Drive wheel of a 10.6 kg robotic lawn mower. Sizes are in mm from the wheel's axis and its inner face (z = 0, outward positive).

- A steel hub sits in it: a hexagon 22 across flats, corners 1.5, from z = 8 to 30.5, then a 16 mm neck to z = 34, where a 25 mm washer clamps.
- The axle's housing, 28 across, reaches in to z = 6.
- A TPE tyre is moulded on afterwards, from z = 0 to 46. The wheel stays inside radius 96.
- A cover's rim, 181 across, lands at z = 34. Its two hooks, at 0 and 180 degrees, 10 wide, pass at radius 84 and catch at z = 30.4.
- The wheel's colour shows through five windows in the cover, at z = 39. Corners of the faces that show: (27, 20), (31, 15), (68, 13), (66, 25), (31, 33), with x along spokes from -90 degrees. The windows are 0.45 larger all round.
- Load 104 N, peak torque 5 N·m, wet grass.
- 40,000 a year.

The wheel must pass 5 N·m from a steel hexagon to a soft tyre, and hold a snap-on cover. I mould it in PP, which shrugs off wet grass and suits a TPE overmould.

A 3.5 mm web at z = 30.5 to 34 gives the washer, the cover's rim and its hooks their faces; two slots let the hooks through. The hexagonal socket grips the hub with 0.1 mm of interference over its last 10 mm only. The rest opens with draft, so the hub starts easily. Ten ribs, 2 mm thick, tie the socket to a drum 2.8 to 3.7 mm thick.

Fifteen keys stand about 1.7 mm out of the drum into the tyre. At radius 91 the peak torque is 55 N, under 4 N a key, so the drive does not depend on the tyre's bond.

Five pads rise to z = 39 for the cover's windows. They are hollow behind, which keeps them from sinking.

CAD program (CadQuery, mm):

```python
"""Wheel."""

import math
import cadquery as cq

UP = cq.Vector(0, 0, 1)
DRAFT = 1  # degrees, unless a function or a call sets its own


def lean(height, draft=DRAFT):
    return abs(height) * math.tan(math.radians(draft))


def ring_of(count, radius, start=0):
    return [(radius * math.cos(math.radians(start + 360 * k / count)), radius * math.sin(math.radians(start + 360 * k / count))) for k in range(count)]


def outline(points, z=0, grow=0):
    """A closed outline through corners (x, y, radius) listed anticlockwise, grown outward."""
    edges, arcs = [], []
    for a, b, c in zip(points[-1:] + points[:-1], points, points[1:] + points[:1]):
        p = cq.Vector(b[0], b[1], z)
        come = (p - cq.Vector(a[0], a[1], z)).normalized()
        go = (cq.Vector(c[0], c[1], z) - p).normalized()
        turn = math.atan2(come.cross(go).z, come.dot(go))
        out = (come + go).cross(UP).normalized()
        p = p + out * (grow / math.cos(turn / 2))
        r = b[2] + math.copysign(1, turn) * grow if len(b) > 2 and b[2] else 0
        reach = r * math.tan(abs(turn) / 2)
        arcs.append((p - come * reach, p - out * math.copysign(r / math.cos(turn / 2) - r, turn), p + go * reach) if r else (p,))
    for arc, following in zip(arcs, arcs[1:] + arcs[:1]):
        if len(arc) > 1:
            edges.append(cq.Edge.makeThreePointArc(*arc))
        edges.append(cq.Edge.makeLine(arc[-1], following[0]))
    return cq.Wire.assembleEdges(edges)


def oblong(x0, x1, y0, y1, r=0):
    return [(x0, y0, r), (x1, y0, r), (x1, y1, r), (x0, y1, r)]


def slab(points, tip, root, draft=DRAFT, grow=0):
    """An outline drawn along z: as given (and grown) at the height tip, and growing by its draft toward root."""
    if not draft:
        return cq.Solid.extrudeLinear(outline(points, tip, grow), [], cq.Vector(0, 0, root - tip))
    return cq.Solid.makeLoft([outline(points, tip, grow), outline(points, root, grow + lean(root - tip, draft))], True)


def web(a, b, thick, tip, root, draft=0.5):
    """A rib from a to b in plan, thick at its tip."""
    across = cq.Vector(b[1] - a[1], a[0] - b[0], 0).normalized() * (thick / 2)
    return slab([(p[0] + s * across.x, p[1] + s * across.y) for p, s in ((a, 1), (b, 1), (b, -1), (a, -1))], tip, root, draft)


WHEEL_WIDE = 46
RING_R, RING_BORE, DRUM_R, DRUM_WALL = 95, 91, 90.5, 3.4
WEB_TOP, WEB, WHEEL_RIBS, WHEEL_BOSS_WALL, WHEEL_BOSS_Z = 34, 3.5, 10, 2.8, 8
WHEEL_HEX, WHEEL_NECK, WHEEL_PRESS, WHEEL_GRIP = 22, 16, 0.1, 10  # a steel hub takes the axle's flats and the screw's force
SPOKES = 5
PAD, PAD_TOP = [(27, 20, 1.5), (31, 15, 1.5), (68, 13, 1.5), (66, 25, 1.5), (31, 33, 1.5)], 39  # the wheel shows through the cover, beside each spoke
HOOK_X = 84.2
HOOK_THICK = 1.2
HOOK_WIDE = 10
HOOK_BARB = 0.8


def about_z(shape, count, start=0):
    return cq.Workplane("XY").newObject([shape.rotate(cq.Vector(0, 0, 0), UP, start + 360 * k / count) for k in range(count)])


def six_sides(across, r=0):
    return [(x, y, r) for x, y in ring_of(6, across / math.sqrt(3))]


def make_wheel():
    under = WEB_TOP - WEB
    wheel = (
        cq.Workplane("XZ")
        .polyline([
            (0, under), (DRUM_R - DRUM_WALL - 0.3, under), (DRUM_R - DRUM_WALL + 0.3, 0), (DRUM_R - 0.3, 0), (DRUM_R, under),
            (RING_R, under), (RING_R - 0.2, WHEEL_WIDE), (RING_BORE + 0.3, WHEEL_WIDE), (RING_BORE, WEB_TOP), (0, WEB_TOP),
        ])
        .close()
        .revolve(360, (0, 0, 0), (0, 1, 0))
        .faces(">Z")
        .edges(cq.selectors.RadiusNthSelector(0))
        .fillet(0.8)
    )

    boss = slab(six_sides(WHEEL_HEX, 1.5), WHEEL_BOSS_Z, under + 1, 0.5, WHEEL_BOSS_WALL)
    rib = web((WHEEL_HEX / 2, 0), (DRUM_R - 2, 0), 2, WHEEL_BOSS_Z + 2, under + 1)
    pad = slab(PAD, PAD_TOP, WEB_TOP - 1, 2)
    key = web((DRUM_R - 1, 0), (DRUM_R + 1.5, 0), 2.4, 4, under + 1)
    wheel = (
        wheel.union(boss)
        .union(about_z(rib, WHEEL_RIBS, -90))
        .union(about_z(pad, SPOKES, -90))
        .union(about_z(key, 3 * SPOKES, -78))  # keys in the tyre
    )

    socket = slab(six_sides(WHEEL_HEX, 1.5), WHEEL_BOSS_Z, under, 0, -WHEEL_PRESS / 2)
    lead_in = slab(six_sides(WHEEL_HEX, 1.5), under - WHEEL_GRIP, WHEEL_BOSS_Z - 1, 0.5, -WHEEL_PRESS / 2)
    neck = cq.Workplane("XY", origin=(0, 0, under - 1)).circle((WHEEL_NECK + 0.3) / 2).extrude(WEB + 2)
    pocket = slab([p[:2] for p in PAD], PAD_TOP - 2.8, under - 1, 2, -2.8).cut(
        web((0, 0), (DRUM_R, 0), 2, 0, PAD_TOP).rotate(cq.Vector(0, 0, 0), UP, 36)
    )
    slot = slab(
        oblong(HOOK_X - HOOK_THICK - HOOK_BARB - 0.6, HOOK_X + 0.02, -HOOK_WIDE / 2 - 0.4, HOOK_WIDE / 2 + 0.4),
        under - 0.5, WEB_TOP + 0.5, 0.5,
    )
    return (
        wheel.cut(socket)
        .cut(lead_in)
        .cut(neck)
        .cut(about_z(pocket, SPOKES, -90))
        .cut(about_z(slot, 2))
    )


result = make_wheel()
```
